The palm of an adult-sized robotic right hand joins four fingers and a thumb to a sliding forearm. Datum: x across from the forearm's middle, y to the rear, z up.

- Forearm: 78.2 mm wide (68.2 mm inside), front end at y −48.5, top at z 142.4. M3 screws at (±23.5, −29) and (0, −40).
- Knuckles: a 4 mm rod at y −136, z 134.5. Fingers 18, 19, 18 and 13 mm wide at x 31.5, 7.5, −16.5 and −38.5, with round ends of 8.2 mm radius. They fold down 90° and must stop when raised 10 to 13°.
- Thumb block: 25.5 mm wide, its end at (38.3, −89.7, 131.7), pointing 36° forward of +x. Its key is 8 wide, 10 high and 6 mm deep, centred 3 mm lower.
- Five 1.6 mm cords run inside to the wrist, at z 134.4. Elastics over the knuckles are tied inside.
- Load: 30 N straight back. Keep it light, as it overhangs.
- Ten a year.

A hollow body with slanted pockets, ten times a year, is work for a filament printer. I use PLA and print the palm on its back, so the layers run lengthwise.

It is 25 mm thick but hollow: 2 mm of skin on the back, 1.5 mm below, four 1.2 mm ribs and a short fifth at the wrist. The ribs shorten the span that the last skin must bridge, and the cords run between them.

The rear shoulder meets the forearm's end, so most of the 30 N goes straight into it. A 4.6 mm tongue lies on top and takes the three screws.

Five cheeks between and beside the fingers hold the rod, which enters from the little finger's side; the far end is closed. In each slot a 2.6 mm tooth stops the raised finger. The cord holes lie 9.5 mm below the rod, for a long lever.

The thumb's pocket has 0.2 mm of play across, and a keyway fixes its height. A narrower opening behind the keyway lets the thumb's cord through.

CAD program (build123d, mm):

```python
"""Palm."""

from build123d import *

PLY = 5  # 5 mm birch plywood; each sheet is gauged before it is cut, and sanded down to size if it is over
PLAY = 0.2  # glue gap of one ply in its slot
WIDTH = 89
INNER = WIDTH - 2 * PLY
MIDDLE_Z = 104.4
UPPER_Z = 143
ARM_WIDTH, ARM_HEIGHT = INNER - 0.8, UPPER_Z - MIDDLE_Z - PLY - 0.6  # with running play
ARM_INNER = ARM_WIDTH - 2 * PLY
ARM_FRONT = -48.5
ARM_Z = MIDDLE_Z + PLY
ARM_TOP = ARM_Z + ARM_HEIGHT
WRIST_SCREWS, WRIST_HOLE_D = [(-23.5, -29), (0, -40), (23.5, -29)], 3.4
PALM_TOP, PALM_THICK, PALM_EDGE = 147, 25, 2
PALM_LEFT, PALM_RIGHT, BALL_X = -47.5, 44.5, 57
TONGUE_X, TONGUE_Y, BALL_START, BALL_Y = 31.5, -16, -36, -55
KNUCKLE_Y, KNUCKLE_Z = -136, PALM_TOP - PALM_THICK / 2
KNUCKLE_LIP = 3  # the back of the hand ends this far behind the knuckles
WRIST_ROOM = 0.3
BACK_SKIN, PALM_SKIN, PALM_WALL, RIB, RIBS, SOCKET_R = 2, 1.5, 1.6, 1.2, (-24, -11, 1, 12), 7
STUB_X, STUB_LENGTH = 23.5, 18  # a short rib between the tendons of index and thumb carries the skin at the wrist
ROOM_X, ROOM_Y = 37, KNUCKLE_Y + 12  # front right corner of the hollow
EYE_X, EYE_Z = 2.5, 144.2  # two eyes for the elastic in the wall of each pocket
THUMB_EYE_D, THUMB_EYE_Z, LIP_CHAMFER = 2.6, 143.2, 1
KNOT_Y, KNOT_Z, KNOT_RIBS = -54, 140.5, {"Little": RIBS[0], "Ring": RIBS[1], "Middle": RIBS[2], "Index": RIBS[3]}  # the elastics are tied through the ribs
ROD_SEAT_D = 4.15
ROD_END = PALM_RIGHT - 1.4
FINGERS = {"Index": (31.5, 19.5, 18, 36, 27.5), "Middle": (7.5, 21, 19, 39, 27.5), "Ring": (-16.5, 19.5, 18, 36, 27.5), "Little": (-38.5, 17, 13, 37.5, 21)}
POSE = {"Index": (-12, 70, 71), "Middle": (-10, 76, 84), "Ring": (-13, 71, 71), "Little": (-11, 69, 61), "Thumb": (-17, 77, 63)}
TONGUE_R = 8.2
GAP = 0.4
CORD_WAY_D = 2.8
PALM_DROP = 9.5
ELASTIC_WAY_D = 1.6
HEEL_AT, HEEL_ANGLE, HEEL_WIDTH, HEEL_REACH = (5.2, 3.2), 58, 2.6, 5  # a tooth in each knuckle pocket, on which the open finger rests
TIE_HOLE_D = 2
THUMB_AT, THUMB_ANGLE, THUMB_Z = (38.3, -89.7), 36, 131.7  # middle of its pocket's back wall; its way, forward of +x
THUMB_WIDTH = 25.5
LUG_LENGTH = 32.5
THUMB_LENGTH = 24
LUG_KEY, LUG_KEY_DROP = (8, 6, 10), 3  # wide, deep, high


def patches(spans, play=0):
    """Rectangles (x0, x1, y0, y1): tabs, or with play their slots."""
    with BuildSketch() as sketch:
        for x0, x1, y0, y1 in spans:
            with Locations(((x0 + x1) / 2, (y0 + y1) / 2)):
                Rectangle(x1 - x0 + play, y1 - y0 + play)
    return sketch.sketch


def swing_room(y, way, radius, lip):
    """Side view of the room in which a round end at y folds through a right angle; the segment lies on toward way."""
    far = 2 * radius
    with BuildSketch(Plane.YZ) as room:
        with Locations((y, 0)):
            Circle(radius)
        add(patches([(*sorted((y - way * far, y + way * lip)), -far, far), (*sorted((y, y + way * radius)), -far, 0)]))
    return room.sketch


def heel(width):
    """The tooth of the palm that the open finger rests on, as it stands in the finger's slot."""
    way = Vector(1, 0).rotate(Axis.Z, HEEL_ANGLE)
    tip, root, back = Vector(HEEL_AT) - way, Vector(HEEL_AT) + way * HEEL_REACH, TONGUE_R + 2
    with BuildPart() as tooth:
        with BuildSketch(Plane.YZ):
            Polygon((tip.X, tip.Y), (back, 0), (back, root.Y), (root.X, root.Y), align=None)
        extrude(amount=width / 2, both=True)
    return tooth.part


THUMB_SEAT = Location((*THUMB_AT, THUMB_Z), (0, 0, 90 - THUMB_ANGLE))
LUG_TILT = Rot(POSE["Thumb"][0], 0, 0)


def palm_room():
    """The hollow of the palm: cells between thin ribs, open to the wrist, in which the cords run."""
    left = PALM_LEFT + PALM_WALL
    with BuildPart() as room:
        with BuildSketch(Plane.XY.offset(PALM_TOP - PALM_THICK + PALM_SKIN)):
            add(patches([(left, ROOM_X, ROOM_Y, THUMB_AT[1]), (left, 0, ROOM_Y, ARM_FRONT - 2 * PALM_WALL), (-ARM_INNER / 2, ARM_INNER / 2, ROOM_Y, ARM_FRONT)]))
            add(patches([(x - RIB / 2, x + RIB / 2, ROOM_Y, ARM_FRONT) for x in RIBS]), mode=Mode.SUBTRACT)
            add(patches([(STUB_X - RIB / 2, STUB_X + RIB / 2, ARM_FRONT - STUB_LENGTH, ARM_FRONT)]), mode=Mode.SUBTRACT)
            with Locations(Location(THUMB_AT, 90 - THUMB_ANGLE) * Pos(0, LUG_KEY[1] + PALM_WALL)):  # the thumb's socket, rounded to clear the index tendon
                RectangleRounded(THUMB_WIDTH + 2 * PALM_WALL, 2 * LUG_LENGTH, SOCKET_R, align=(Align.CENTER, Align.MAX), mode=Mode.SUBTRACT)
        extrude(amount=PALM_THICK - PALM_SKIN - BACK_SKIN)
    return room.part


def frames(digit):
    """The places of a digit's three segments."""
    if digit == "Thumb":
        first, lengths = THUMB_SEAT * LUG_TILT, (LUG_LENGTH, THUMB_LENGTH)
    else:
        first, lengths = Location((FINGERS[digit][0], KNUCKLE_Y, KNUCKLE_Z), (POSE[digit][0], 0, 0)), FINGERS[digit][3:]
    second = first * Location((0, -lengths[0], 0), (POSE[digit][1], 0, 0))
    return first, second, second * Location((0, -lengths[1], 0), (POSE[digit][2], 0, 0))


low = PALM_TOP - PALM_THICK
with BuildPart() as ball:  # the ball of the thumb
    with BuildSketch(Plane.XY.offset(low)):
        add(patches([(0, BALL_X, THUMB_AT[1], TONGUE_Y)]))
    extrude(amount=PALM_THICK)
    fillet(ball.edges().filter_by(Axis.Y).group_by(Axis.X)[-1], PALM_EDGE)
with BuildPart() as palm:
    with BuildSketch(Plane.YZ.offset(PALM_LEFT)):
        add(patches([(KNUCKLE_Y, TONGUE_Y, low, PALM_TOP)]))
        with Locations((KNUCKLE_Y, KNUCKLE_Z)):
            Circle(PALM_THICK / 2)
    extrude(amount=PALM_RIGHT - PALM_LEFT)
    fillet([edge for face in palm.faces().filter_by(Axis.X) for edge in face.edges() if edge.center().Y < TONGUE_Y - 1], PALM_EDGE)
    add(ball.part)
    with BuildSketch(Plane.XY.offset(low)):
        Polygon((TONGUE_X, 0), (TONGUE_X, BALL_START), (BALL_X, BALL_Y), (BALL_X, 0), align=None)
    extrude(amount=PALM_THICK, mode=Mode.SUBTRACT)
    with BuildSketch(Plane.XY.offset(low)):  # the forearm's end seats here, under the tongue
        add(patches([(-ARM_WIDTH / 2 - WRIST_ROOM, ARM_WIDTH / 2 + WRIST_ROOM, ARM_FRONT, 0)]))
    extrude(amount=ARM_TOP - low, mode=Mode.SUBTRACT)
    add(palm_room(), mode=Mode.SUBTRACT)
    with Locations(*[(x, y, PALM_TOP) for x, y in WRIST_SCREWS]):
        Hole(WRIST_HOLE_D / 2)
    for finger, (x, _, width, _, _) in FINGERS.items():
        extrude(Pos(x, 0, KNUCKLE_Z) * swing_room(KNUCKLE_Y, 1, TONGUE_R + GAP, KNUCKLE_LIP), amount=width / 2 + GAP, both=True, mode=Mode.SUBTRACT)
        with BuildSketch(Plane.YZ.offset(x)):  # the pocket's lip is bevelled
            with Locations((KNUCKLE_Y + KNUCKLE_LIP, PALM_TOP)):
                RegularPolygon(LIP_CHAMFER, 4)
        extrude(amount=width / 2 + GAP, both=True, mode=Mode.SUBTRACT)
        add(frames(finger)[0] * heel(HEEL_WIDTH))
        with BuildSketch(Plane.XZ.offset(-KNUCKLE_Y)):
            with Locations((x, KNUCKLE_Z - PALM_DROP)):
                Circle(CORD_WAY_D / 2)
            with Locations((x - EYE_X, EYE_Z), (x + EYE_X, EYE_Z)):
                Circle(ELASTIC_WAY_D / 2 - 0.1)
        extrude(amount=KNUCKLE_Y - ROOM_Y, mode=Mode.SUBTRACT)
        with Locations(Location((KNOT_RIBS[finger], KNOT_Y, KNOT_Z), (0, 90, 0))):
            Cylinder(TIE_HOLE_D / 2, 2 * RIB, mode=Mode.SUBTRACT)
    with BuildSketch(Plane.YZ.offset(PALM_LEFT)):
        with Locations((KNUCKLE_Y, KNUCKLE_Z)):
            Circle(ROD_SEAT_D / 2)
    extrude(amount=ROD_END - PALM_LEFT, mode=Mode.SUBTRACT)
    with Locations(THUMB_SEAT):
        Box(THUMB_WIDTH + PLAY, LUG_LENGTH, 2 * PALM_THICK, align=(Align.CENTER, Align.MAX, Align.CENTER), mode=Mode.SUBTRACT)
        with Locations((0, 0, -LUG_KEY_DROP)):
            Box(LUG_KEY[0] + GAP, 2 * LUG_KEY[1] + GAP, LUG_KEY[2] + GAP, mode=Mode.SUBTRACT)
            Box(LUG_KEY[0] / 2, 4 * LUG_KEY[1], LUG_KEY[2], mode=Mode.SUBTRACT)  # the thumb's tendon passes here
        with Locations(*[Location((side * EYE_X, 0, THUMB_EYE_Z - THUMB_Z), (90, 0, 0)) for side in (-1, 1)]):
            Cylinder(THUMB_EYE_D / 2, 2 * (LUG_KEY[1] + PALM_WALL) + GAP, mode=Mode.SUBTRACT)
    with BuildSketch(Plane(THUMB_SEAT * Location((0, 0, PALM_TOP - PALM_EDGE - THUMB_Z), (90, 0, 0)))):  # the sides of the thumb's pocket blend into the back
        Rectangle(THUMB_WIDTH + PLAY + 2 * PALM_EDGE, 2 * PALM_EDGE, align=(Align.CENTER, Align.MIN))
        with GridLocations(THUMB_WIDTH + PLAY + 2 * PALM_EDGE, 0, 2, 1):
            Circle(PALM_EDGE, mode=Mode.SUBTRACT)
    extrude(amount=LUG_LENGTH, mode=Mode.SUBTRACT)

result = palm.part
```
